A robot's left drive wheel hangs on a swinging gearcase, and this cover closes its outboard side. Positions are (back, up) from the pivot, in mm; depths are outward from the case's rim. The rim runs as a taut band round the motor (2, 20), second gear (23.2, 20.1), third gear (35.4, 8) and axle (55, 8), at radii of 13, 13.5, 16 and 18. Steel gear pins, 2 x 12, rest 9.8 mm inside the case at (10.4, 14.1) and at the second and third gears; a stall loads one with up to 57 N. The axle ends in a 7 mm journal, which reaches 2 mm deep. Screws of 2.2 mm enter the case at (11.3, 0.8), (44, 29.7) and (73, 15). The case has a 5 mm bore at the pivot and a spring post at (-4, 39) whose end needs closing. A fixed 6.2 mm saddle carries the pivot from 4.8 to 7.6 deep. Gears are stacked by hand; 300,000 a year.

Pins, axle and pivot must keep their places under load, so the cover is injection moulded in 30 % glass-filled nylon. The plate is 2 mm thick, follows the rim and reaches over the spring's post.

Hand stacking decides that the pins are pressed in here: the cover lies flat and the gears drop on. Each pin sits 2.5 mm deep in a blind 1.98 mm hole, backed by a 5 mm boss outside. The pins' far ends lie in the case, so both halves share the 57 N of a stall; how well the holes stand it is to be tested. Pads 0.3 mm high take the gears' thrust, and a shallow groove round each leaves room for the stub of a gate, though only the second gear turns its gate this way.

A 6 mm trunnion on a 9 mm shoulder turns in the saddle. Opposite it, a 4.8 mm pilot enters the case's bore and lines the halves up before the pins arrive. The trunnion is cored from its end, so that it doesn't sink. The axle runs in a 7.15 mm hole with an outer collar. The journal ends flush with the plate, so the collar stiffens the hole but adds no bearing length.

CAD program (CadQuery, mm):

```python
"""Left arm cover. x runs back, y up and z outboard; the pivot lies at (-52, 27) and the case's rim at z = 10.8."""

import math
import cadquery as cq

DRAFT = 0.6
GATE_ROOM = 0.4
THIN = 2
SMALL_CLEAR = 2.5
SMALL_POST = 5
PIN_GRIP = 1.98
LEAD_IN = 0.3
AXLE = (3, 35)
PIVOT = (-52, 27)
WHEEL_MOTOR = (-50, 47)
HOOK = (-56, 66)
HOOK_R = 3.5
ARM_X, CASE_DEPTH = 127, 10.8
WHEEL_STAGES = ((0.5, 13, 28), (0.6, 12, 35), (0.7, 12, 37), (0.8, 12, 37))  # module, pinion, wheel
ARM_SCREWS = ((-8, 56.7), (-40.7, 27.8), (21, 42))
TRUNNION = 6
WELL_X = (99.2, 145.4)
HOUSING_T = 2.8


def polar(r, angle, centre=(0, 0)):
    return centre[0] + r * math.cos(math.radians(angle)), centre[1] + r * math.sin(math.radians(angle))


def bearing(a, b):
    return math.degrees(math.atan2(b[1] - a[1], b[0] - a[0]))


def meet(a, ra, b, rb):
    """The point ra from a and rb from b, to the right of the line from a to b."""
    d = math.dist(a, b)
    return polar(ra, bearing(a, b) - math.degrees(math.acos((ra * ra + d * d - rb * rb) / (2 * ra * d))), a)


def span(stage):
    return stage[0] * (stage[1] + stage[2]) / 2


_first = polar(span(WHEEL_STAGES[0]), -35, WHEEL_MOTOR)
_second = polar(span(WHEEL_STAGES[1]), 25, _first)
WHEEL_AXES = (WHEEL_MOTOR, _first, _second, meet(_second, span(WHEEL_STAGES[2]), AXLE, span(WHEEL_STAGES[3])), AXLE)


def discs(d, points, z0, z1):
    return cq.Workplane("XY", origin=(0, 0, z0)).pushPoints(list(points)).circle(d / 2).extrude(z1 - z0)


def hull(z0, z1, *circles):
    """A plate with the outline round circles (centre, radius), listed anticlockwise."""
    pairs = list(zip(circles, circles[1:] + circles[:1]))
    ways = [bearing(a, b) - math.degrees(math.acos((ra - rb) / math.dist(a, b))) for (a, ra), (b, rb) in pairs]
    (start, r), before = circles[0], ways[-1]
    plate = cq.Workplane("XY", origin=(0, 0, z0)).moveTo(*polar(r, before, start))
    for ((a, ra), (b, rb)), way in zip(pairs, ways):
        middle = before + (way - before) % 360 / 2
        plate = plate.threePointArc(polar(ra, middle, a), polar(ra, way, a)).lineTo(*polar(rb, way, b))
        before = way
    return plate.close().extrude(z1 - z0)


def turned(profile, at=(0, 0)):
    """A profile of (radius, z) turned about an upright axis."""
    return cq.Workplane("XZ").polyline(profile).close().revolve(360, (0, 0), (0, 1)).translate((*at, 0))


def bore(d, at, z0, z1, size=LEAD_IN):
    """A bore that runs up from z0, with a chamfer at its mouth."""
    return turned([(0, z0), (d / 2 + size, z0), (d / 2, z0 + size), (d / 2, z1), (0, z1)], at)


THRUST_D, GEAR_GATE, GATE_D = 5, (3.5, 0), 1.2  # a gear's gate lies outside its thrust face, and its stub runs in a groove
PIN_FOOT, PIN_L = 1, 12  # the gears' pins are pressed home in the cover, and their free ends lie in blind holes of the case

top = CASE_DEPTH + THIN
motor, _, second, third, axle = WHEEL_AXES
gears = WHEEL_AXES[1:4]

cover = (
    hull(CASE_DEPTH, top, (motor, 13), (third, 16), (axle, 18), (second, 13.5))
    .union(hull(CASE_DEPTH, top, (PIVOT, 5), (WHEEL_MOTOR, 8)))
    .union(hull(CASE_DEPTH, top, (HOOK, HOOK_R), (WHEEL_MOTOR, 6)))
    .union(discs(SMALL_POST + 0.6, ARM_SCREWS, CASE_DEPTH, top))
)

# pivot: trunnion outboard, and inboard a pilot, which enters before the pins
trunnion_end = WELL_X[1] - ARM_X
shoulder = trunnion_end - HOUSING_T - 0.4
pilot_tip = 2.4 - 0.6 * math.tan(math.radians(40))
cover = cover.union(
    turned(
        [
            (0, CASE_DEPTH - 3),
            (pilot_tip, CASE_DEPTH - 3),
            (2.4, CASE_DEPTH - 2.4),
            (2.4, top),
            (4.5, top),
            (4.5, shoulder),
            (TRUNNION / 2, shoulder),
            (TRUNNION / 2, trunnion_end),
            (0, trunnion_end),
        ],
        PIVOT,
    )
)
well_floor = CASE_DEPTH - 1
floor_r = 1.3 - (trunnion_end - well_floor) * math.tan(math.radians(DRAFT))
cover = cover.cut(turned([(0, well_floor), (floor_r, well_floor), (1.3, trunnion_end), (0, trunnion_end)], PIVOT))

# axle
cover = cover.union(discs(11, [AXLE], top, top + 1.2)).cut(bore(7.15, AXLE, CASE_DEPTH, top + 2))

# blind seats for the gears' pins, with thrust faces inside and bosses on the outer face
cover = cover.cut(discs(2 * GEAR_GATE[0] + GATE_D + 1, gears, CASE_DEPTH, CASE_DEPTH + GATE_ROOM))
cover = cover.union(discs(THRUST_D, gears, CASE_DEPTH - 0.3, top + 1.3))
for at in gears:
    cover = cover.cut(bore(PIN_GRIP, at, CASE_DEPTH - 0.3, PIN_FOOT + PIN_L))

cover = cover.cut(discs(SMALL_CLEAR, ARM_SCREWS, CASE_DEPTH, top))

result = cover
```
